A drone's camera mount has a roll motor behind the camera and a tilt motor on its left, and this bracket joins them. Take the point where both axes cross as zero, x forward, y left. The roll motor's turning face is at x = −28, looking forward; the tilt motor's fixed base is at y = 25.5, and the motor lies inboard of it. Each has four M2 threads on a 16 mm circle, at 45° to the level plane, and a hollow shaft for a thin lead bundle, which must also get from the inner to the outer side of the bracket. Within 9 mm of the level plane the camera needs 24 mm free behind the tilt axis; within 8 mm of that plane it swings back no farther than 22.4 mm. Camera and mount weigh 0.25 kg together, and each motor gives at most 0.05 N m. 100 a year.

If the two motor faces are not square, the camera's axes miss each other and the motors work against its weight. So I mill the bracket from 6061-T6 and anodise it, instead of bending sheet.

It is an L of 3 mm wall, 18 mm deep from top to bottom. Camera weight acts along those 18 mm, the stiff way. The rear leg's inner face is at x = −25, 1 mm clear of the room the camera needs. The M2 pan heads on it are 1.6 mm high and reach x = −23.4, but they lie within 8 mm of the level plane, where the camera still passes them by 1 mm. The side leg runs forward to x = 9 on the outside of the tilt motor.

Each leg has four 2.3 mm holes for the motor screws and a 6 mm hole in line with the hollow shaft. A third 6 mm hole, at x = −18.3 in the side leg, takes the leads from inside to outside.

The inner corner has a 3.4 mm radius for the cutter, the outer one 4.4 mm, and the edges are chamfered by 0.5 mm.

The part in OpenSCAD (millimetres):

```openscad
// Roll arm.

$fn = 96;
eps = 0.01;

SERVO_H = 14;
SERVO_HOLES = 16;
YOKE_T = 3;
YOKE_W = 18;
YOKE_EDGE = 0.5;
YOKE_CORNER = 3.4;
LEAD_HOLE = 6;
ROLL_LEAD_X = -18.3;
// faces of the roll and tilt rotors, from the gimbal's centre
ROLL_FACE = -28;
TILT_FACE = 11.5;
SERVO_SCREWS = [for (i = [1, -1], j = [1, -1]) [i, j] * SERVO_HOLES / sqrt(8)];
TILT_BACK = TILT_FACE + SERVO_H;

function arc(centre, r, from, to, steps = $fn / 4) =
    [for (i = [0:steps]) let (a = from + (to - from) * i / steps) centre + r * [cos(a), sin(a)]];

// The arm's side, drawn in by inset: its inside corner takes the cutter's radius, its outside one is full.
function roll_outline(inset = 0) =
    let (
        end = YOKE_W / 2,
        front = ROLL_FACE + YOKE_T,
        outside = TILT_BACK + YOKE_T,
        full = YOKE_CORNER + YOKE_T - 2
    )
    concat(
        [[front - inset, -end + inset]],
        arc([front + YOKE_CORNER, TILT_BACK - YOKE_CORNER], YOKE_CORNER + inset, 180, 90),
        [[end - inset, TILT_BACK + inset], [end - inset, outside - inset]],
        arc([ROLL_FACE + full, outside - full], full - inset, 90, 180),
        [[ROLL_FACE + inset, -end + inset]]
    );

// The outline at full width, with chamfered edges on both sides.
module yoke() {
    h = YOKE_W / 2;
    layers = [[-h, YOKE_EDGE], [-h + YOKE_EDGE, 0], [h - YOKE_EDGE, 0], [h, YOKE_EDGE]];
    n = len(roll_outline());
    last = len(layers) - 1;
    polyhedron(
        points = [for (l = layers) for (p = roll_outline(l[1])) [p[0], p[1], l[0]]],
        faces = concat(
            [[for (i = [0:n - 1]) i]],
            [[for (i = [n - 1:-1:0]) last * n + i]],
            [for (k = [0:last - 1], i = [0:n - 1])
                let (a = k * n + i, b = k * n + (i + 1) % n)
                each [[a, a + n, b + n], [a, b + n, b]]]
        )
    );
}

// A hole from the face at z = 0 down through depth.
module hole(r, depth) {
    translate([0, 0, -depth - eps])
        cylinder(r = r, h = depth + 2 * eps);
}

// Holes for a gimbal motor's screws and leads, into the face at z = 0.
module servo_holes(depth) {
    hole(LEAD_HOLE / 2, depth);
    for (p = SERVO_SCREWS)
        translate(p) hole(1.15, depth);
}

difference() {
    yoke();
    translate([ROLL_FACE + YOKE_T, 0, 0]) rotate([90, 0, 90])
        servo_holes(YOKE_T);
    translate([0, TILT_BACK, 0]) rotate([90, 0, 0])
        servo_holes(YOKE_T);
    translate([ROLL_LEAD_X, TILT_BACK - 1, 0]) rotate([90, 0, 0])
        hole(LEAD_HOLE / 2, YOKE_T + 1);
}
```
